- Purpose: tie together the two hose couplings of a cryocooler cold head. The return coupling is held firmly by the end plate. The supply coupling sits on the end of a 12 mm pipe and needs steadying.
- Datum: the return coupling's axis and its shoulder. The supply coupling is parallel to it, 52 mm to the side and 41 mm lower, and its shoulder is 5 mm further out.
- Both couplings have a 25.4 mm thread in front of a hexagonal shoulder, 28.6 mm across flats. Each comes with a jam nut, 4.5 mm thick and 32.5 mm across its corners.
- The thread is 22 mm long, and the hose nut needs what the bracket and jam nut leave of it.
- The brazed pipe can put the supply coupling half a millimetre out of place.
- Load: a 100 N tug on a hose, along the line between the couplings.
- Room air, 4 to 40 °C; 300 a year.

A plate with two holes, clamped on each shoulder by its jam nut, ties the loose coupling to the firm one. The shoulders are 5 mm apart in depth. A flat plate would be pulled crooked by the nuts and would strain the pipe, so this one has a 5 mm step, made by two 20 degree bends.

It is laser-cut from 1.5 mm 304 sheet and folded. With the jam nut it takes 6 mm of the thread and leaves 16 mm for the hose.

The holes are 66.2 mm apart and 26 mm across. That is 0.3 mm of play round each thread, so the centres may be 0.6 mm out and the plate still goes on. The ends are rounded to an 18 mm radius, which supports the nuts out to their corners. The bends stay more than 12 mm from the holes, so both nuts clamp on flat metal. A third rounded corner widens the plate beside the return coupling.

Strength does not decide the thickness: 100 N acting 5 mm out of line bends the 47 mm wide step to 100 × 5 / (47 × 1.5² / 6) = 28 MPa.

CAD program (build123d, mm):

```python
"""Coupling bracket."""

from math import hypot, radians, tan
from build123d import *

block_w = 108
side = block_w / 2
pipe_d = 12
plate_t = 12
housing_l = 98
end_x = side + plate_t + housing_l
end_t = 25
end_flat = 57
end_face = end_x + end_t
return_at = (-11, 41)
pipe_y = -end_flat - pipe_d / 2
supply_x = 203
return_hex_l = 9
return_x = end_face + return_hex_l
bracket_r, bracket_corner, bracket_t, bracket_hole, bracket_angle = 18, (7, 22), 1.5, 26, 20
bracket_span, bracket_step = hypot(pipe_y - return_at[0], return_at[1]), supply_x - return_x
bracket_ramp = bracket_step / tan(radians(bracket_angle))


def through(d, places):
    with Locations(*places):
        Hole(d / 2)


ends, bends = (-2 * bracket_r, bracket_span + 2 * bracket_r), [(bracket_span + s * bracket_ramp) / 2 for s in (-1, 1)]
with BuildPart() as p:
    with BuildSketch(Plane.XZ.shift_origin((0, 0, bracket_t / 2))):
        with BuildLine():
            FilletPolyline((ends[0], 0), (bends[0], 0), (bends[1], bracket_step), (ends[1], bracket_step), radius=1.5 * bracket_t)
            offset(amount=bracket_t / 2)
        make_face()
    extrude(amount=bracket_span, both=True)
    with BuildSketch():
        Polygon((0, 0), (bracket_span, 0), bracket_corner, align=None)
        offset(amount=bracket_r)
    extrude(amount=bracket_r, both=True, mode=Mode.INTERSECT)
    through(bracket_hole, [(0, 0), (bracket_span, 0)])

result = p.part
```
